A parking crane's chassis has one long beam over each of its two rails. The beam joins the front and rear wheel boxes and carries one column of the mast. Measure from midway between the wheels, and from the rail's top.
- Wheels: 315 mm diameter, 1,850 mm either way, centres 157.5 mm up. Each runs between two cheek plates, 200 mm apart inside, which reach 470 mm back from the wheel's centre and are fixed to the beam's flanks.
- Column seat: on top, 386 mm up, 300 mm behind the middle. It brings 75 kN down and 40 kN m tipping forward.
- Inner flank: two safety hooks, each on two M12 bolts, at 1,250 ± 35 mm either way and 101 mm up.
- Top: an M12 buffer stud, 145 mm ahead of the middle.
- Indoors, damp, road salt.
- 40 a year, half for each side.

The column's load makes this a bending job. With 3,700 mm between the wheels, the front wheel bears 42.2 kN of it, which gives 42.2 x 2.15 = 91 kN m at the seat. A sawn S355 box of 200 x 350 x 12 mm has a section modulus of 1.12e6 mm³, so the stress is 81 MPa.

The 200 mm width fits between the cheeks, which lap its flanks. The 350 mm height leaves 36 mm over the rail.

It is 3,320 mm long. Each end stops 190 mm from a wheel's centre, 32 mm clear of the tread, and the cheeks still lap it by 280 mm.

The hooks' M12 threads are tapped straight into the 12 mm wall. The top has a buffer thread on both sides of the middle, so that one piece serves left and right; one of the two stays empty. The beam is painted with the chassis.

CAD program (build123d, mm):

```python
"""Side beam.

The origin is the beam's own middle, midway between the wheels and 211 mm above the rail's top. Z runs along the beam, Y is up and -X is the inner flank.
CHASSIS_TOP, SIDE_BEAM_Z and HOOK_BOLT_Z count from the floor, 154 mm below the rail's top; CHASSIS_Y and LOW_BEAM_Y count backward from the column's front face.
"""

from build123d import *

X = Vector(1, 0, 0)
Y = Vector(0, 1, 0)
SIDES = (-1, 1)
CORNERS = [(sx, sy) for sx in SIDES for sy in SIDES]
SINKING = (Align.CENTER, Align.CENTER, Align.MAX)
KEYS = {35: (10, 8, 5, 3.3), 50: (14, 9, 5.5, 3.8), 60: (18, 11, 7, 4.4), 90: (25, 14, 9, 5.4),
        100: (28, 16, 10, 6.4)}  # DIN 6885 by shaft: width, height, depth in the shaft, depth in the hub
CHASSIS_Y, WHEELBASE = -100, 3700
CHASSIS_TOP = 540
SIDE_BEAM, WHEEL_ROOM = (200, 350, 12), 190
SIDE_BEAM_Z = CHASSIS_TOP - SIDE_BEAM[1] / 2
BUFFER_STUD = (12, 24)
HOOK_Y = 1250
HOOK_BOLT_Z = 255
HOOK_BOLT_Y = 35
LOW_BEAM_Y = -245


def pointing(x, y, z, way):
    """A place with the piece's own Z along the way given."""
    return Location(Plane((x, y, z), x_dir=Y if way.X else X, z_dir=way))


def mirrored(half):
    """A whole outline from its right half."""
    return [*half, *((-x, y) for x, y in reversed(half) if x)]


def sawn(kind, size, length, holes=(), keyways=()):
    """A length of stock along Z, about z = 0. holes: diameter, mouth, outward way, depth; keyways: middle, length."""
    with BuildPart() as piece:
        with BuildSketch(Plane.XY.offset(-length / 2)):
            if kind == "box":
                w, h, wall = size
                RectangleRounded(w, h, 2 * wall)
                RectangleRounded(w - 2 * wall, h - 2 * wall, wall, mode=Mode.SUBTRACT)
            elif kind == "angle":
                w, h, wall = size
                Polygon((0, 0), (w, 0), (w, wall), (wall, wall), (wall, h), (0, h), align=None)
            elif kind == "channel":
                w, h, wall = size
                Polygon(*mirrored([(w / 2, 0), (w / 2, h), (w / 2 - wall, h), (w / 2 - wall, wall)]), align=None)
            elif kind == "rect":
                Rectangle(*size)
            else:
                Circle(size[0] / 2)
                if kind == "tube":
                    Circle(size[0] / 2 - size[1], mode=Mode.SUBTRACT)
        extrude(amount=length)
        for d, mouth, way, depth in holes:
            with Locations(pointing(*mouth, way)):
                Cylinder(d / 2, depth, align=SINKING, mode=Mode.SUBTRACT)
        for z, key in keyways:
            extrude(keyway(size[0], z, key), amount=size[0] / 2, mode=Mode.SUBTRACT)
    return piece.part


def wall_holes(d, section, way, places):
    """Holes through the wall of a box section that looks along way; places: across that wall, and along the bar."""
    w, h, wall = section
    return [(d, (way.X * w / 2, u, z) if way.X else (u, way.Y * h / 2, z), way, wall) for u, z in places]


def keyway(shaft, z, length):
    """The floor of a DIN 6885 keyway on the +X side of a shaft."""
    width, _, depth, _ = KEYS[shaft]
    with BuildSketch(Plane.YZ.offset(shaft / 2 - depth)) as floor:
        with Locations((0, z)):
            SlotOverall(length, width, rotation=90)
    return floor.sketch


hooks = [(HOOK_BOLT_Z - SIDE_BEAM_Z, s * HOOK_Y + t * HOOK_BOLT_Y) for s, t in CORNERS]
buffers = [(0, s * (LOW_BEAM_Y - CHASSIS_Y)) for s in SIDES]

result = sawn("box", SIDE_BEAM, WHEELBASE - 2 * WHEEL_ROOM, wall_holes(12, SIDE_BEAM, -X, hooks) + wall_holes(BUFFER_STUD[0], SIDE_BEAM, Y, buffers))
```
